We need the fixed rail that a 1U console drawer slides into from the front of a 19-inch rack. It must serve either side; 6,000 a year. Measure x from the rack's centre, y back from the front ear's face, z from mid-height.

- Post: opening edge at x 225; M6 holes at x 232.55, z ±15.875. The middle hole belongs to the drawer's own ear, z ±7.5.
- Drawer: 217.4 to each side. Ahead of y 417 a full-height tray reaches x 211.5. Behind it, flanges at z ±19.75 reach x 217.4, with 1 mm cover sheets on them out to x 207.5.
- Two guide strips inside, each on four M3 screws: y 47, 100, 153, 206; z ±13.5.
- Rear bracket inside: M4 clamp screws at y 110, z 6.2 and y 262, z −6.2, both shifting up to 227 back.

Height limit 44. With hands on the open drawer, expect 150 N down at y 47 and 75 N up through the rear flanges.

The rail has to guide, hold down and reach a rear bracket within the few millimetres between drawer and post. A channel does all three. I blank it from 1.5 mm DC01 steel and bend it, since 6,000 a year carries a die; then the edges are brushed and it is powder coated.

The web's outer face is at x 222.4, leaving 2.6 mm to the post for screw heads. The channel is 43.5 high outside and 40.5 inside, so the drawer's flanges have 0.5 mm above and below.

The lips stop at x 212.7 in front, 1.2 clear of the tray. From y 417 they widen to x 208, just short of the cover sheets, and so overlap the flanges. If 75 N sits on the lip's very edge and only 25 mm of lip resists, the bend sees 75 × 12.9 / 9.4 = 103 MPa, which DC01 bears.

The two clamp slots, 231 × 4.5, overlap in length, so they lie 12.4 apart in height. The ears leave the middle rack hole free.

CAD program (CadQuery, mm):

```python
"""Rail."""

import cadquery as cq

HEIGHT = 43.5
MID = HEIGHT / 2
EAR_TIP, EAR_HOLE, EAR_PITCH, EAR_SLOT, EAR_H, EAR_L = 241.3, 232.55, 15.875, (10, 6.6), 11.75, 15.8
THICK = 1.5
BREAK = 0.25  # cut edges that a hand meets are broken so far
RAIL_X, RAIL_END, RAIL_LIP, RAIL_WIDE_LIP, RAIL_STEP = 222.4, 502, 212.7, 208, 417
RAIL_SCREWS, RAIL_SCREW_Z = [47 + 53 * i for i in range(4)], 13.5
WEB = MID - 2 * THICK - 1.5  # the ears' tabs end here, 1.5 short of the web's bends
CLAMPS, RACK_RANGE = ((110, 6.2), (262, -6.2)), 227  # racks from 513 to 740 deep; screws 152 apart pass the moment across their slots


def block(x, y, z):
    size = (x[1] - x[0], y[1] - y[0], z[1] - z[0])
    return cq.Workplane("XY").box(*size, centered=False).translate((x[0], y[0], z[0]))


def brushed(sheet):
    """The piece with its cut edges broken along both faces of the sheet, through every bend."""
    faces = sheet.faces().vals()
    skin, arrises = sorted(faces, key=lambda f: f.Area())[-2:], []
    for face in skin:
        for edge in face.Edges():
            other = next(f for f in faces if f is not face and any(edge.isSame(e) for e in f.Edges()))
            start, end = edge.startPoint(), edge.endPoint()
            normal = face.normalAt(start).normalized()
            if normal.dot(other.normalAt(start).normalized()) > 0.99:
                if not any(other is f for f in skin):
                    skin.append(other)
                continue
            if edge.geomType() == "LINE":
                path = cq.Edge.makeLine(start, end)
            else:
                path = cq.Edge.makeThreePointArc(start, edge.positionAt(0.5), end)
            plane = cq.Plane(origin=start, xDir=normal, normal=path.tangentAt(0))
            arrises.append(cq.Workplane(plane).polygon(4, 2 * BREAK).sweep(path).val())
    return cq.Workplane(obj=sheet.val().cut(*arrises).clean())


# channel, with lips that widen toward the back
inside = (
    block((0, RAIL_X - THICK), (2 * THICK, RAIL_END), (THICK - MID, MID - THICK))
    .edges("|Y and >X")
    .fillet(THICK)
)
rail = (
    block((RAIL_WIDE_LIP, RAIL_X), (2 * THICK, RAIL_END), (-MID, MID))
    .edges("|Y and >X")
    .fillet(2 * THICK)
    .cut(inside)
    .cut(block((0, RAIL_LIP), (0, RAIL_STEP), (-MID, MID)))
)
rail = rail.edges("|Z").edges("<Y").edges("<X").fillet(4)

# slotted tabs for M6 rack screws, bent out of the web
tab = (
    cq.Workplane("XY", origin=(0, 0, MID - EAR_H))
    .moveTo(RAIL_X - THICK, 9)
    .lineTo(RAIL_X - THICK, 2 * THICK)
    .tangentArcPoint((RAIL_X + THICK, 0), relative=False)
    .lineTo(EAR_HOLE, 0)
    .lineTo(EAR_HOLE, THICK)
    .lineTo(RAIL_X + THICK, THICK)
    .tangentArcPoint((RAIL_X, 2 * THICK), relative=False)
    .lineTo(RAIL_X, 9)
    .close()
    .extrude(WEB - (MID - EAR_H))
)
plate = (
    cq.Workplane("XZ", origin=(EAR_TIP - EAR_L / 2, THICK, EAR_PITCH))
    .rect(EAR_L, EAR_H)
    .extrude(THICK)
    .edges("|Y")
    .fillet(2)
)
slot = cq.Workplane("XZ", origin=(EAR_HOLE, THICK, EAR_PITCH)).slot2D(*EAR_SLOT).extrude(THICK)
ear = tab.union(plate).cut(slot)
rail = rail.union(ear).union(ear.mirror("XY"))

web = cq.Workplane("YZ", origin=(RAIL_X, 0, 0))
clamps = (
    web.pushPoints([(y + RACK_RANGE / 2, z) for y, z in CLAMPS])
    .slot2D(RACK_RANGE + 4, 4.5)
    .extrude(-THICK)
)
rail = brushed(rail.cut(clamps))

# round holes stay square
screws = (
    web.pushPoints([(y, s * RAIL_SCREW_Z) for y in RAIL_SCREWS for s in (1, -1)])
    .circle(3.5 / 2)
    .extrude(-THICK)
)
result = rail.cut(screws)
```
